A light strip in the front bumper of a robot mower shows its state, and this part lets the light out and keeps the water out. It fills an opening of 102.4 × 6.4 mm with 3 mm corner radii in a 3 mm plastic wall, whose outer side is sunk by 0.6 mm around the opening; a row of LEDs stands 19 mm behind the wall's inner face. On that inner side two round bosses, one beyond each end of the opening, leave 105.9 mm between them, and 3.4 mm below the opening's middle the flat face ends in a 1.5 mm fillet. The bumper strikes trees and walls at 0.5 m/s, outdoors in all weather, and 10,000 mowers a year need one each.

The strip sits where the mower hits things, so the lens is polycarbonate: clear, tough and easily moulded. It must be a UV-stabilised grade, as plain polycarbonate yellows and turns brittle in the sun.

The body is 102 × 6 mm, with 0.2 mm of play all round. It is 3 mm deep, so its face ends level with the bumper's face outside the sunk border. A flat obstacle then lands on the bumper as well as on the lens.

A flange of 105 × 8 mm, 1.2 mm thick, lies against the inside of the wall and gives the bond its area. It stops the lens from falling out forwards. A push from outside is held by the bond alone, which is the price of fitting from behind.

The bosses and the fillet set the flange's shape. At 106 mm it would be 0.1 mm too long for the space between the bosses; at 105 mm it has 0.45 mm to spare at each end, more than the lens's play. Its lower edge reaches 0.6 mm on to the fillet, which would hold a square edge 0.13 mm off the wall. So the flange is bevelled on the side toward the wall, 0.3 mm deep over the outer 0.6 mm, and along both long edges, so that the lens fits either way up; the adhesive fills the bevels.

The back is hollowed to leave a 1.5 mm front and side walls of about the same thickness, so the small part cools evenly without sink marks in the lit face.

CAD program (build123d, mm):

```python
"""Bumper lens."""

from build123d import *

CUT = Mode.SUBTRACT
WALL = 3
STRIP_W = 102
STRIP_H = 6


def outline(points, r=0, grow=0):
    """A sketch from corner points, grown outward, with rounded corners."""
    clockwise = sum((b[0] - a[0]) * (b[1] + a[1]) for a, b in zip(points, [*points[1:], points[0]])) > 0
    with BuildSketch(mode=Mode.PRIVATE) as sketch:
        Polygon(*(points[::-1] if clockwise else points), align=None)
        if grow:
            offset(amount=grow, kind=Kind.INTERSECTION)
        if r:
            fillet(sketch.vertices(), r)
    return sketch.sketch


def box_outline(x0, x1, y0, y1, r=0):
    return outline([(x0, y0), (x1, y0), (x1, y1), (x0, y1)], r)


def centred(w, h, r=0, x=0, y=0):
    return box_outline(x - w / 2, x + w / 2, y - h / 2, y + h / 2, r)


def prism(sketch, wide, narrow, draft=0, mode=Mode.ADD, on=Plane.XY):
    """The sketch, extruded from height wide to height narrow above the plane, and drafted that way."""
    face = on.offset(wide) * sketch.face()
    way = on.z_dir * (1 if narrow > wide else -1)
    return extrude(face if face.normal_at().dot(way) > 0 else -face, abs(narrow - wide), dir=way, taper=draft, mode=mode)


with BuildPart() as lens:
    prism(centred(STRIP_W + 3, STRIP_H + 2, 3), -1.2, 0)  # the flange, which fits between the bumper's bosses
    edge = STRIP_H / 2 + 1
    for s in (1, -1):  # bevels, 0.3 deep over the outer 0.6, that clear the fillet below the opening
        prism(outline([(s * (edge - 0.8), 0.1), (s * (edge + 0.2), 0.1), (s * (edge + 0.2), -0.4)]), -STRIP_W, STRIP_W, mode=CUT, on=Plane.YZ)
    prism(centred(STRIP_W, STRIP_H, 2.8), 0, WALL)
    prism(centred(STRIP_W - 3, STRIP_H - 3, 1.3), -1.2, WALL - 1.5, 1, CUT)

result = lens.part
```
